Two of these wheels press on the back of each drive track of a pool robot, so that the track wraps its drive pulley well. Make one design for all four places; that is 40,000 a year.

Distances are from the robot's centre plane, outward.
- It turns on a fixed ABS bush between a shoulder at 180.5 and a 26 mm collar at 204.5. The bush is 21 mm across at the collar and tapers evenly to 20.5 mm at the shoulder.
- The track runs from 181 to 204, is 6.9 mm thick over teeth and cross bars, and needs a 40 mm running surface.
- The drive pulley has no outer flange, so this wheel must keep the track from walking outward.
- Stay within 55 mm diameter; a cover's screw well stands beside it.

It turns at about 54 rpm, with 186 N on it when the drive stalls. Water and fine sand get everywhere, and there will be no grease.

With no grease, the wheel has to run on water alone. Acetal on the ABS bush does so at 54 rpm: 186 N over 21 x 23 mm is 0.4 MPa. The bore has 0.3 mm of play, and the hub is 23 mm long in a 24 mm gap, so it turns freely.

The rim is 40 mm across and tapers by about 0.2 mm a side toward the robot, for the mould. At its outer end a 52 mm flange stands 6 mm above the running surface. That covers most of the track's 6.9 mm edge and stays inside the 55 mm limit.

Rim and hub are joined by a 3 mm web at mid-width, with a pocket on each side. All walls are between 2 and 3 mm, so the wheel cools evenly and stays round, and the two mould halves part without slides.

The model, in FreeCAD:

```python
"""Idler. Its flange keeps the track on the drive pulley."""

import math
import FreeCAD as App
import Part
from FreeCAD import Vector

PIN_DRAFT = 0.6
SLIP = 0.3  # play between mouldings that plug together
TRACK_IN = 181
TRACK_OUT = 204
TRACK_PLAY = 0.5
IDLER_D = 40
IDLER_FLANGE_D = 52
IDLER_BUSH_D = 21


def slope(degrees):
    return math.tan(math.radians(degrees))


def turned(points):
    """A body of revolution about z from its (radius, z) outline."""
    outline = Part.makePolygon([Vector(r, 0, z) for r, z in points + points[:1]])
    return Part.Face(outline).revolve(Vector(0, 0, 0), Vector(0, 0, 1), 360)


TEETH_OUT = TRACK_OUT + TRACK_PLAY

mid, r, bore, back = (TRACK_IN + TRACK_OUT) / 2, IDLER_D / 2, (IDLER_BUSH_D + SLIP) / 2, TEETH_OUT + 2.8
run = (TRACK_OUT - TRACK_IN) * slope(PIN_DRAFT)
inner_side = [(bore - run, TRACK_IN), (bore + 2.2, TRACK_IN), (bore + 2.2 + run, mid - 1.5), (r - 2.8 - run, mid - 1.5), (r - 2.8, TRACK_IN)]
rim = [(r - run - 1, TRACK_IN), (r - run, TRACK_IN + 2), (r, TEETH_OUT), (IDLER_FLANGE_D / 2, TEETH_OUT + 0.5), (IDLER_FLANGE_D / 2 - 0.04, back), (r - 2.6, back)]
outer_side = [(r - 2.8, mid + 1.5), (bore + 2.4 + run, mid + 1.5), (bore + 2.4, TRACK_OUT), (bore + 0.4, TRACK_OUT), (bore, TRACK_OUT - 0.4)]
idler = turned(inner_side + rim + outer_side)

result = idler
Part.show(result)
```
